At each corner of a 500 kg pallet vehicle, one piece joins a castor, half of a sprung drive unit and an electrics tray to the welded steel frame. 240 a year, two for each hand.

Datum: x from the cabinet's bulkhead, y from the vehicle's centre line, z = 0 on top of the side tube.
- Frame: bulkhead at x = 0, end plate at x = 391, side tube from y = 612 to 662.
- Castor below: axis at 190, 520; plate 135 x 110, four M8 at 105 x 80. Up to 3.3 kN upward if the frame rocks on two castors.
- Drive unit's seat above: M8 at x = 140, 210 and 280, y = 245. It pulls up with 0.65 kN and pushes along x with 0.45 kN.
- Tray: M6 at x = 101 and 373, y = 342 and 582. Well wall: M5 at x = 94 and 326, y = 244.
- Leads drop through near the bulkhead, between y = 280 and 345.
- The steered unit sweeps a 180 mm radius about 210, 0.
- Once built, screws can be reached from their own side only.

Everything here meets in one plane, so a flat 8 mm plate does the work: laser cut from S235, tapped, welded in and painted with the frame.

It measures 391 x 436 mm. It lies on 38 mm of the side tube's top and stops 12 mm short of the tube's outer face, which leaves a ledge for the weld. Bulkhead and end plate close two more edges. The inner edge at y = 214 stays outside the steered unit's sweep.

All threads are cut right through the plate. Castor and tray can then be screwed on from their own sides without nuts, and the same plate turned over serves the other hand.

The window beside the bulkhead, 60 x 180 mm with R15 corners, passes the leads. Three more windows leave the castor's plate fully backed. Together the four take out about 4 kg of nearly 11. The cut edges are brushed to R0.3.

CAD program (build123d, mm):

```python
"""Castor deck. Here x runs from the vehicle's middle, with the bulkhead at 690, and z = 0 is the plate's half thickness, 4 above the side tube."""

from build123d import *

HALF_WIDTH = 665
SLOT_X = 1089
SLOT_WALL_T = 2
SILL_T = 3
TUBE_OUT = HALF_WIDTH - SILL_T
END_PLATE_T = 6
FRAME_X = SLOT_X - SLOT_WALL_T - END_PLATE_T
RAIL_X = 686
RAIL_T = 4
RAIL_BACK = RAIL_X + RAIL_T
DECK_T, DECK_IN, CABLE_WINDOW = 8, 214, (710, 770, 250, 430)
WALL_SCREWS = [(784, 244), (1016, 244)]
CASTOR_AT = (880, 520)
CASTOR_HOLES = [(x, y) for x in (-52.5, 52.5) for y in (-40, 40)]
UNIT_X = 900
BRIDGE_SCREWS = [(x, 245) for x in (-70, 0, 70)]
TRAY_XS = (780, 1074)
TRAY_SCREWS = [(x, y) for x in (TRAY_XS[0] + 11, TRAY_XS[1] - 11) for y in (342, 582)]
EDGE_BREAK = 0.3  # on the cut edges of pieces that are too long for the tumbler
DOWN = (Align.CENTER, Align.CENTER, Align.MAX)
CUT = Mode.SUBTRACT


def block(xs, ys, zs, mode=Mode.ADD):
    with Locations((sum(xs) / 2, sum(ys) / 2, sum(zs) / 2)):
        Box(abs(xs[1] - xs[0]), abs(ys[1] - ys[0]), abs(zs[1] - zs[0]), mode=mode)


def holes(plane, spots, diameter, depth):
    """Round holes from the plane into the piece, against its normal."""
    with Locations(*[plane.location * Pos(*spot) for spot in spots]):
        Cylinder(diameter / 2, depth, align=DOWN, mode=CUT)


def windows(plane, spans, radius, depth):
    """Round-cornered openings (u0, u1, v0, v1) through a plate."""
    with BuildSketch(plane) as openings:
        for u0, u1, v0, v1 in spans:
            with Locations(((u0 + u1) / 2, (v0 + v1) / 2)):
                RectangleRounded(abs(u1 - u0), abs(v1 - v0), radius)
    extrude(openings.sketch, depth, both=True, mode=CUT)


def break_edges(sheet, thickness, size):
    """Outline and openings are brushed round on both faces at the bench, after the laser; size 0 leaves the blank as cut."""
    if size:
        cut = sheet.faces().filter_by(lambda face: 2 * face.area < thickness * sum(edge.length for edge in face.edges()))
        rims = set(cut.edges())
        fillet([edge for face in sheet.faces() - cut for edge in face.edges() if edge in rims and not edge.is_closed], size)


edge_break = EDGE_BREAK

top = Plane.XY.offset(DECK_T / 2)
with BuildPart() as deck:
    block((RAIL_BACK, FRAME_X), (DECK_IN, TUBE_OUT - 12), (-DECK_T / 2, DECK_T / 2))
    windows(top, [CABLE_WINDOW, (810, 1045, 275, 435), (*CABLE_WINDOW[:2], 460, 590), (955, 1045, 465, 595)], 15, DECK_T)
    holes(top, [(CASTOR_AT[0] + x, CASTOR_AT[1] + y) for x, y in CASTOR_HOLES] + [(UNIT_X + x, y) for x, y in BRIDGE_SCREWS], 8, DECK_T)
    holes(top, TRAY_SCREWS, 6, DECK_T)
    holes(top, WALL_SCREWS, 5, DECK_T)
    break_edges(deck, DECK_T, edge_break)

result = deck.part
```
